We need the beam that carries a robot's top load across its welded steel frame. Take the beam's middle as datum. It lies on the top edges of two upright 4 mm steel walls, whose outer faces are 448 mm apart, and is welded to them. Under half of the beam's width the walls run straight; under the other half they turn inward at 45 degrees. Two turned steel posts stand on it at 180 mm to either side. Each has a 28 mm shoulder, to be welded on, and a 20 mm spigot below it that must be located. The shoulders sit 20 mm above the walls' edges. Two beams share 200 kg, but a badly placed load can put all of it on one, so count on 980 N down each post. The frame is powder-coated after welding and stays indoors. Quantity: 800 a year.

The posts stand only 42 mm inside the walls' middle planes, so bending is mild: 980 x 42 = 41 N m. A stock box section laid flat does it. I take 40 x 20 mm with a 2.5 mm wall in S235; its 20 mm height brings the shoulders to their level. Sawing and two holes are all the work.

The holes are 20.2 mm and go through the top wall only, to locate the spigots for welding. They also make the weakest section, with a modulus of about 920 mm³, which gives some 45 MPa against a yield of 235. The lower wall stays whole.

The flat between the 4 mm corner radii is 32 mm wide, so the 28 mm shoulder sits fully on it. I saw the beam to 456 mm. It overhangs the straight part of each wall by 4 mm, which leaves a ledge for the weld.

The model, in CadQuery:

```python
"""Cross member."""

import cadquery as cq

SIDES = (1, -1)  # right, then left
POST_X = 210
FOOT_REACH = 30
CROSS, CROSS_WALL, CROSS_R, CROSS_L = (40, 20), 2.5, 4, 456
MODULE_X = POST_X - FOOT_REACH
POST_NECK = 20


inside = (
    cq.Workplane("YZ")
    .rect(CROSS[0] - 2 * CROSS_WALL, CROSS[1] - 2 * CROSS_WALL)
    .extrude(CROSS_L / 2, both=True)
    .edges("|X")
    .fillet(CROSS_R - CROSS_WALL)
)

tube = (
    cq.Workplane("YZ")
    .rect(*CROSS)
    .extrude(CROSS_L / 2, both=True)
    .edges("|X")
    .fillet(CROSS_R)
    .cut(inside)
)

necks = (
    cq.Workplane("XY", origin=(0, 0, CROSS[1] / 2))
    .pushPoints([(s * MODULE_X, 0) for s in SIDES])
    .circle((POST_NECK + 0.2) / 2)
    .extrude(-CROSS_WALL)
)

result = tube.cut(necks)
```
